Each machine draws oil and sauces from four open vessels in its cabinet, which the cook lifts out, washes and refills.

Datum: the vessel's axis on the cabinet floor.
- Hold at least 1.5 litres of one liquid.
- Stand on the floor, steadied by a rack plate with a round opening of 142 mm, 65 mm up.
- Neighbouring vessels stand at 160 mm centres.
- Suction lines cross 185 mm above the floor. One comes down the axis and ends 3.8 mm above the floor, so the vessel's bottom must stay below it.
- A loose lid with a bore of 144 mm goes over the rim.
- Oil, vinegar and salty sauces, emptied and washed daily; no corner that a sponge can't reach.
- 1,200 a year.

Cleaning decides the form: one shell with no seam, and an inside radius of 8 mm where the wall meets the bottom. It is spun from 0.8 mm stainless 304, in stages with an anneal between them because the can is nearly as deep as it is wide, and then polished. Even at 1,200 a year, spinning needs only a former, where drawing would need a set of dies.

The outside diameter of 140 mm leaves 1 mm all round in the rack and 2 mm under the lid. With a height of 125 mm, the can holds 3.14 x 69.2² x 124 mm³, or about 1.86 litres to the brim. That leaves room above a 1.5 litre fill for carrying.

The bottom is flat, so the suction line ends 3 mm above it and leaves about 40 ml behind, allowing for the rounded corner. The rim is plain and stays 60 mm below the crossing lines. The can must rise 65 mm to leave the rack plate, so the cook first draws out its own line and moves aside any that cross above it.

Left square, the rim's edges of cut 0.8 mm sheet could cut the hands that lift and wash the can. Both are therefore rounded to 0.3 mm on the spinning lathe, once the rim is trimmed. Between them a flat of 0.2 mm is left, on which the lid rests.

The model, in build123d:

```python
"""Seasoning can."""

from build123d import *

Z = Vector(0, 0, 1)
THIN = 0.8
CAN_D = 140
CAN_H = 125
CAN_EDGE = 0.3  # radius on both edges of the rim


def beside(points, t):
    """The line that runs t to the left of the given one."""
    line = [Vector(p) for p in points]
    lefts = [Z.cross(b - a).normalized() for a, b in zip(line, line[1:])]
    return [p + (a + b) * (t / (1 + a.dot(b))) for p, a, b in zip(line, [lefts[0], *lefts], [*lefts, lefts[-1]])]


def strip(points, t, radii=None):
    """The section of a folded or spun sheet: one face runs through the points and the metal lies to their left. Inside radii are t unless given."""
    line, back = [Vector(p) for p in points], beside(points, t)
    with BuildSketch() as section:
        Polygon(*line, *back[::-1], align=None)
        for i, r in enumerate(radii or [t] * (len(line) - 2), 1):
            leftward = (line[i] - line[i - 1]).cross(line[i + 1] - line[i]).Z > 0
            inner, outer = (back[i], line[i]) if leftward else (line[i], back[i])
            fillet(section.vertices().sort_by_distance(inner)[0], r)
            fillet(section.vertices().sort_by_distance(outer)[0], r + t)
    return section.sketch


def spin(points, t, radii):
    revolve((Plane.XZ * strip(points, t, radii)).faces(), Axis.Z)


CAN_LINE, CAN_RADII = [(0, 0), (CAN_D / 2, 0), (CAN_D / 2, CAN_H)], [8]

with BuildPart() as can:
    spin(CAN_LINE, THIN, CAN_RADII)
    fillet(can.edges().group_by(Axis.Z)[-1], CAN_EDGE)  # bare hands lift and wash it

result = can.part
```
